Servo motor shaft, 3,000 a year, up to 4,000 rpm. Positions in mm from the mounting face, plus rearward:

- -58 to 0: output end 32 k6, keyway 10 x 5 x 45, M10 centre thread.
- 2 to 9: rubber lip seal, 35 mm.
- 14 to 31: ball bearing, bore 35, pressed on from the front.
- 62 to 224: rotor sheets between two 6 mm rings, bore 40, shrunk on from the rear; the sheets' keys are 7.9 wide, tips 18 from the axis.
- 251 to 275: brake hub and shims, bore 30, key 8 x 7 x 20, circlip behind.
- 291 to 306: ball bearing, bore 25, circlip behind.
- 311.5: end, with a 1:10 taper of 9.25 mm and M5 thread for the encoder.

A belt pulls with 1,340 N at -29 and pushes inward with 268 N. Peak torque is 69 N m.

Everything but the front bearing and seal goes on from the rear, so the diameters fall that way from a single 44 mm collar: 40, 35, 30, 25. The collar stops the bearing on one side and the rotor on the other.

C45 turned from bar is enough. The worst bending is at the front bearing's rear edge, where a grinding relief leaves 34.4 mm: 67,400 / 3,996 = 17 MPa. Peak torsion is about 12 MPa, at the output keyway. The sizes come from the seats, not from strength.

C45 also hardens, which the seal's track needs at 7.3 m/s. Bearing, rotor and output seats are ground, with 0.3 mm deep reliefs at the shoulders behind the front bearing and at the rotor, hub and rear bearing seats.

The rotor seat is 0.05 mm over its 40 mm bore, and an 8 mm keyway takes the sheets' keys. It is open toward the neck, so the keys enter from the rear.

The model, in build123d:

```python
"""Shaft."""

import math
from build123d import *

SHEET_T = 0.5
SHEETS = 300
STACK_L = SHEETS * SHEET_T
STACK_Z = 68
STACK_END_Z = STACK_Z + STACK_L
CORE_BORE = 40
RING_T = 6
SHAFT_D = 32
SHAFT_L = 58
TIP_CHAMFER = 1.5
KEYWAY_W = 10
KEYWAY_DEPTH = 5
KEYWAY_L = 45
KEYWAY_Z = -31  # its middle
CENTRE_MOUTH = 14.9
CENTRE_NECK = 10.5
CENTRE_NECK_L = 7.5
CENTRE_THREAD_L = 22
SEAT_OVER = 0.01
CORE_PRESS = 0.05
CORE_KEYWAY = (8, 17.8, STACK_Z - 4, STACK_END_Z + 18)  # width, floor from the axis, ends; it runs out over the neck
COLLAR_D = 44
NECK_D = 35
SHAFT_END_Z = 311.5
RELIEF_W = 2  # grinding reliefs
RELIEF_DEPTH = 0.3
TAPER_D = 9.25  # encoder seat, 1:10
TAPER_L = 10
TAPER_THREAD_L = 22
FRONT_BEARING = (35, 72, 17)
FRONT_BEARING_Z = 14
REAR_BEARING = (25, 52, 15)
REAR_BEARING_Z = 291
CIRCLIP_25 = dict(thick=1.2, lug=4.4, back=3, groove=23.9, slot=1.3)  # DIN 471
CIRCLIP_30 = dict(thick=1.5, lug=5, back=3.5, groove=28.6, slot=1.6)
BRAKE_L = 25
BRAKE_FACE_Z = 288
BRAKE_GAP = 0.3
ARMATURE_T = 6.2
BRAKE_SPRING_T = 0.5
HUB_L = 22
HUB_BORE = 30
HUB_FLANGE = (84, 4)
HUB_Z = BRAKE_FACE_Z - BRAKE_L - (BRAKE_GAP + ARMATURE_T + BRAKE_SPRING_T + HUB_FLANGE[1])
SHIM = (30.1, 42, 1)  # DIN 988, one each side of the hub: picked in pairs, they set the gap
HUB_SEAT_Z = HUB_Z - SHIM[2]
HUB_CLIP_Z = HUB_Z + HUB_L + SHIM[2]
HUB_KEY = (8, 7, 20)  # DIN 6885 A
HUB_KEY_DEPTH = 4
RETAINER_Z = REAR_BEARING_Z + REAR_BEARING[2]
SCREWS = {3: (5.5, 2.5, 0.5, 2.5, 3.4), 4: (7, 3, 0.7, 3.3, 4.5), 5: (8.5, 4, 0.8, 4.2, 5.5), 6: (10, 5, 1, 5, 6.6), 8: (13, 6, 1.25, 6.8, 9), 10: (16, 8, 1.5, 8.5, 11)}
DRILL_POINT = 118


def tan(degrees):
    return math.tan(math.radians(degrees))


def section(points):
    """A half section, as (radius, z), to revolve about z."""
    with BuildSketch(Plane.XZ) as half:
        with BuildLine():
            Polyline(*points, close=True)
        make_face()
    return half.sketch


def drill_depth(size, thread):
    """The tap drill's full diameter runs three pitches past the thread."""
    return thread + 3 * SCREWS[size][2]


def tapped_hole(size, thread):
    """A blind tapped hole, from z = 0 into +z."""
    core, depth = SCREWS[size][3] / 2, drill_depth(size, thread)
    with BuildPart() as hole:
        revolve(section([(0, 0), (size / 2, 0), (size / 2, thread), (core, thread), (core, depth), (0, depth + core / tan(DRILL_POINT / 2))]), Axis.Z)
    return hole.part


def shaft_outline(over=0):
    """The shaft's outside as (radius, z), from its tip; over is stock on the ground seats."""
    end, journal, hub, rear = ((d + SEAT_OVER) / 2 + over for d in (SHAFT_D, FRONT_BEARING[0], HUB_BORE, REAR_BEARING[0]))
    core, collar_z, core_z, core_end = (CORE_BORE + CORE_PRESS) / 2 + over, FRONT_BEARING_Z + FRONT_BEARING[2], STACK_Z - RING_T, STACK_END_Z + RING_T
    return [(SHAFT_D / 2 - TIP_CHAMFER, -SHAFT_L), (end, TIP_CHAMFER - SHAFT_L + over), (end, 0), (FRONT_BEARING[0] / 2 - 0.7, 0), (journal, 2 + 2.9 * over), (journal, collar_z),
            (COLLAR_D / 2 - 0.5, collar_z), (COLLAR_D / 2, collar_z + 0.5), (COLLAR_D / 2, core_z - 0.5), (COLLAR_D / 2 - 0.5, core_z), (core, core_z), (core, core_end + 0.5 - 2.2 * over),
            (NECK_D / 2, core_end + 6), (NECK_D / 2, HUB_SEAT_Z - 0.5), (NECK_D / 2 - 0.5, HUB_SEAT_Z), (hub, HUB_SEAT_Z), (hub, REAR_BEARING_Z - 0.5 - over), (HUB_BORE / 2 - 0.5, REAR_BEARING_Z),
            (rear, REAR_BEARING_Z), (rear, SHAFT_END_Z - 0.8 - over), (REAR_BEARING[0] / 2 - 0.8, SHAFT_END_Z)]


SHAFT_GROOVES = [(FRONT_BEARING_Z + FRONT_BEARING[2] - RELIEF_W, RELIEF_W, FRONT_BEARING[0] - 2 * RELIEF_DEPTH), (STACK_Z - RING_T, RELIEF_W, CORE_BORE - 2 * RELIEF_DEPTH),
                 (HUB_SEAT_Z, RELIEF_W, HUB_BORE - 2 * RELIEF_DEPTH), (REAR_BEARING_Z, RELIEF_W, REAR_BEARING[0] - 2 * RELIEF_DEPTH),
                 (HUB_CLIP_Z, CIRCLIP_30["slot"], CIRCLIP_30["groove"]), (RETAINER_Z, CIRCLIP_25["slot"], CIRCLIP_25["groove"])]
HUB_KEY_Z = HUB_Z + HUB_L / 2
KEYWAYS = [(KEYWAY_Z, KEYWAY_L, KEYWAY_W, SHAFT_D / 2 - KEYWAY_DEPTH),  # for the load
           (sum(CORE_KEYWAY[2:]) / 2, CORE_KEYWAY[3] - CORE_KEYWAY[2], *CORE_KEYWAY[:2]),  # for the rotor sheets
           (HUB_KEY_Z, HUB_KEY[2], HUB_KEY[0], HUB_BORE / 2 - HUB_KEY_DEPTH)]  # for the brake's hub
CENTRE_CONE_L = (CENTRE_MOUTH - CENTRE_NECK) / 2 / tan(30)
TAPER_END_D = TAPER_D - (TAPER_L + 1) / 10

with BuildPart() as shaft:
    revolve(section([(0, -SHAFT_L), *shaft_outline(), (0, SHAFT_END_Z)]), Axis.Z)
    for z, width, diameter in SHAFT_GROOVES:
        revolve(section([(diameter / 2, z), (COLLAR_D, z), (COLLAR_D, z + width), (diameter / 2, z + width)]), Axis.Z, mode=Mode.SUBTRACT)
    # Tapped centre hole
    revolve(section([(0, -SHAFT_L), (CENTRE_MOUTH / 2, -SHAFT_L), (CENTRE_NECK / 2, CENTRE_CONE_L - SHAFT_L), (CENTRE_NECK / 2, CENTRE_NECK_L - SHAFT_L),
                     (0, CENTRE_NECK_L - SHAFT_L)]), Axis.Z, mode=Mode.SUBTRACT)
    add(Pos(0, 0, -SHAFT_L) * tapped_hole(10, CENTRE_THREAD_L), mode=Mode.SUBTRACT)
    # The encoder's taper and M5 thread
    revolve(section([(0, SHAFT_END_Z), (TAPER_D / 2, SHAFT_END_Z), (TAPER_END_D / 2, SHAFT_END_Z - TAPER_L - 1), (0, SHAFT_END_Z - TAPER_L - 1)]), Axis.Z, mode=Mode.SUBTRACT)
    add(Location((0, 0, SHAFT_END_Z), (180, 0, 0)) * tapped_hole(5, TAPER_THREAD_L), mode=Mode.SUBTRACT)
    for z, length, width, floor in KEYWAYS:
        with BuildSketch(Plane(origin=(0, floor, z), x_dir=(0, 0, 1), z_dir=(0, 1, 0))):
            SlotOverall(length, width)
        extrude(amount=10, mode=Mode.SUBTRACT)

result = shaft.part
```
